An air filter beside a robot arm needs a cover that also holds it. The filter is 44 mm across and 74 mm long, and hangs from an M10 stud, 12 mm long, on its top. Two air tubes reach its lower end through a 40 mm hole in a 10 mm steel deck. M4 x 16 screws come up through the deck 35 mm to each side of the cover's axis. The arm's round foot ends 46 mm from that axis, and the arm's hub sweeps past 150 mm above the deck. Cartons may brush the cover. Forty are needed a year, for a dry, dusty hall.

Everything here is round about one axis, and 40 a year pay for no mould, so the cover is turned from 6061-T6 bar and anodised. The hollow is 56 mm across, 6 mm clear of the filter all round. It is 82 mm deep, which keeps the filter 8 mm above the deck. That is too little for a tube to turn in, so both come straight up through the deck's hole.

The top is solid, so the stud has a blind M10 thread 14 mm deep and no dust gets in. At 86 mm the outside steps in by 6 mm, and from there it tapers to a tip at 132 mm. That stays 18 mm under the sweeping hub.

The wall is 10 mm thick, which alone would leave 1 mm outside the two M4 threads, 8 mm deep, at 35 mm from the axis. So they sit in a foot 88 mm across and 12 mm high, which leaves 7 mm there. The foot also spreads the load on the deck and stops 2 mm short of the arm's foot.

CAD program (FreeCAD, mm):

```python
"""Filter hood."""

import math
import FreeCAD as App
import Part
from FreeCAD import Vector

PITCH = {2.5: 0.45, 3: 0.5, 4: 0.7, 5: 0.8, 6: 1, 8: 1.25, 10: 1.5, 12: 1.75, 16: 2}  # ISO 261 coarse
LEAD_IN = 0.4  # chamfer on turned edges
HOOD = dict(d=76, height=86, tip=132, foot=88, room=82)  # cover of the air filter on the deck
AIR_FILTER = dict(stud=12)
UP = Vector(0, 0, 1)


def circle(d, count, z=0, start=0):
    """Points on a bolt circle."""
    turns = [math.radians(start + 360 * k / count) for k in range(count)]
    return [Vector(d / 2 * math.cos(t), d / 2 * math.sin(t), z) for t in turns]


def turned(*points):
    """A half section of (radius, z), revolved about z."""
    corners = [Vector(x, 0, z) for x, z in points]
    face = Part.Face(Part.makePolygon(corners + corners[:1]))
    return face.revolve(Vector(0, 0, 0), Vector(0, 0, 1), 360)


def drill(part, d, points, way, depth):
    """Cuts holes of diameter d from the points along way."""
    for p in points:
        part = part.cut(Part.makeCylinder(d / 2, depth, p, way))
    return part


def tap_blind(part, m, points, way, depth):
    """Cuts blind threads, with the tap drill three pitches deeper."""
    part = drill(part, m, points, way, depth)
    return drill(part, round(m - PITCH[m], 1), points, way, depth + 3 * PITCH[m])


r = HOOD["d"] / 2
foot = HOOD["foot"] / 2
height, tip, room = HOOD["height"], HOOD["tip"], HOOD["room"]
c = LEAD_IN

hood = turned(
    (r - 10, c), (r - 10 + c, 0),
    (foot - c, 0), (foot, c),
    (foot, 12 - c), (foot - c, 12),
    (r, 12),
    (r, height - c), (r - c, height),
    (r - 6, height),
    (r - 18, tip),
    (0, tip),
    (0, room),
    (r - 10, room),
)

# rounded rim of the tip
rim = [e for e in hood.Edges if isinstance(e.Curve, Part.Circle) and abs(e.CenterOfMass.z - tip) < 1e-4]
hood = hood.makeFillet(4, rim)

hood = tap_blind(hood, 10, [Vector(0, 0, room)], UP, AIR_FILTER["stud"] + 2)
hood = tap_blind(hood, 4, circle(HOOD["d"] - 6, 2), UP, 8)

result = hood
Part.show(result)
```
